This part keeps a swinging hub on its fixed 30 mm shaft, which is turned to 29.9 mm where the hub runs and on to its end. The hub ends in a bronze bush flange of 42 mm diameter, and the shaft's end stands 2 mm proud of it; shim rings of 22 x 30 mm, 1 mm thick in all, go on the shaft's end to set the play. The hub turns half a turn back and forth by hand, and its drag must never work the part loose. Because the lifter hangs up to 5 degrees off plumb, its 3.4 kN load pulls outward along the shaft with about 300 N. The shaft's end may be drilled. 600 are made a year, for dry use.

A single central screw could be unwound by the hub's drag. I use a cap with three M6 screws on a 7.5 mm radius: off centre, they lock it against turning, and they still pass inside the 22 mm bore of the shims. Medium thread locker keeps the screws themselves from working out.

It is turned from free-cutting bar, 45 mm across. After a 1 mm chamfer the face is 43 mm, which still covers the 42 mm bush flange. A recess 30 mm wide and 3 mm deep takes the 2 mm of shaft and the 1 mm of shims, so the screws clamp the cap solidly to the shaft while the shims alone set the play.

At 13 mm thick there is room for 6.5 mm deep pockets that hide the screw heads, with 3.5 mm of steel left under them. The load's pull is only 100 N a screw; tightening asks more, about 9 kN. Round a 10 mm head that shears π x 10 x 3.5 = 110 mm² of steel at 82 MPa, about half of what free-cutting bar bears before it yields. Zinc plating finishes it.

CAD program (CadQuery, mm):

```python
"""Shaft collar. A cap that three screws draw tight against the shaft's end, so that the hub cannot turn it."""

import math
import cadquery as cq


def sin(degrees):
    return math.sin(math.radians(degrees))


def cos(degrees):
    return math.cos(math.radians(degrees))


def polar(radius, angle, about=(0, 0)):
    return about[0] + radius * cos(angle), about[1] + radius * sin(angle)


CLEAR = {3: 3.4, 4: 4.5, 5: 5.5, 6: 6.6, 8: 9, 10: 10.5, 12: 12.5}  # clearance holes
SHAFT_D = 30
COLLAR_D = 45
COLLAR_T = 13
COLLAR_SCREWS = [polar(7.5, a) for a in range(90, 360, 120)]
COLLAR_POCKET = (11, 6.5)
COLLAR_RECESS = 3


result = (
    cq.Workplane("XY")
    .circle(COLLAR_D / 2)
    .extrude(COLLAR_T)
    .edges("%CIRCLE")
    .chamfer(1)
    .faces("<Z")
    .workplane()
    .hole(SHAFT_D, COLLAR_RECESS)
    .faces(">Z")
    .workplane()
    .pushPoints(COLLAR_SCREWS)
    .cboreHole(CLEAR[6], *COLLAR_POCKET)
)
```
